- Covers the back of a closed 35 kV connector, keeps dust out, and joins a metal hexagon head electrically to the earthed rubber collar round it.
- Datum: back face of the plug that it sits on, distances outward.
- Hexagon: 23.8 mm across flats, 27.5 mm over corners. The head lies from 8 to 18 mm, with a 20 mm neck from 2 to 8 mm and the same hexagon again from 0 to 2 mm.
- Collar: conductive rubber, 75 mm bore, ends at 8.5 mm.
- Must snap on, and be pulled off by one finger without tools. It comes off only when the connector is dead: without the cap the head is no longer earthed, and on a live connector it would charge up.
- At most 80 mm of room outward.
- Carries only charging current, under 1 mA.
- 10,000 a year.

Contact on both sides comes from squeezed rubber, so the cap is one pressing in conductive EPDM.

Its rim is 78.2 mm across, 3.2 mm over the collar's bore, and ends flush with the collar at 8.5 mm. The boss over the hexagon has a 26.5 mm bore, 1 mm under the corners, and touches them along the head.

A bead inside the bore catches about 1.8 mm behind each corner. It is ramped on both sides, so it goes on and comes off by stretching. It ends at 6.5 mm, 1.5 mm clear of the head, so it has snapped in before the cap seats.

The walls are 2.5 mm, soft enough for this. A tab 5 mm thick and 30 mm wide has a 20 mm eye for the finger, formed by a side pin in the mould. It reaches 46.5 mm out, well inside the room.

The part in build123d (millimetres):

```python
"""End cap."""

from build123d import *

CONE_L = 103.7
SHOULDER_D = 76.2
CONTACT_PROUD = 1.3
REAR_X = -128
LUG_WALL = 3.5
PALM_T = 2 * LUG_WALL
PLUG_COLLAR_L = 11
HEX_OUT = 18
CAP_WALL, CAP_R, CAP_GRIP, CAP_BORE_D = 2.5, 2, 2, 26.5
BEAD_D, BEAD_AT = 23.6, (2, 4.5, 6.5)  # ramped both ways; it is past the head before the cap seats
TAB_W, TAB_T, TAB_EYE_AT, TAB_EYE_D = 30, 5, 11, 20  # the eye takes a finger
PALM_X = PALM_T / 2
PLUG_TIP_X = -PALM_X - CONTACT_PROUD
SOCKET_X = PLUG_TIP_X - CONE_L
PLUG_BACK_X = SOCKET_X - PLUG_COLLAR_L


def outline(*corners):
    """A sketch in the xz plane through corners (x, z), or (x, z, radius) where they are rounded."""
    with BuildSketch(Plane.XZ) as sketch:
        Polygon(*[corner[:2] for corner in corners], align=None)
        for x, z, radius in (corner for corner in corners if len(corner) == 3):
            fillet(sketch.vertices().sort_by_distance((x, z))[0], radius)
    return sketch.sketch.face()


def cap_room():
    """The hollow of the cap, with the bead that snaps behind the hex head."""
    bore, (foot, crest, back) = CAP_BORE_D / 2, BEAD_AT
    with BuildPart() as room:
        revolve(outline((0, 0), (bore + 1, 0), (bore, foot), (BEAD_D / 2, crest, 0.5), (bore, back), (bore, HEX_OUT), (0, HEX_OUT)), Axis.Z)
    return room.part


rim, boss, top = (SHOULDER_D + CAP_GRIP) / 2, CAP_BORE_D / 2 + CAP_WALL, HEX_OUT + CAP_WALL
high = PLUG_BACK_X - REAR_X  # the rim lies inside the collar and ends flush with it
with BuildPart() as cap:
    revolve(outline((0, 0), (rim, 0, CAP_R), (rim, high, 1), (rim - CAP_WALL, high, 1), (rim - CAP_WALL, CAP_WALL, 1),
                    (boss + 0.5, CAP_WALL, CAP_R), (boss, top, CAP_R), (0, top)), Axis.Z)
    with BuildSketch(Plane.XZ):  # pulling eye
        with Locations((0, top + TAB_EYE_AT / 2)):
            SlotCenterToCenter(TAB_EYE_AT, TAB_W, rotation=90)
        with Locations((0, top + TAB_EYE_AT)):
            Circle(TAB_EYE_D / 2, mode=Mode.SUBTRACT)
    extrude(amount=TAB_T / 2, both=True)
    add(cap_room(), mode=Mode.SUBTRACT)

result = cap.part
```
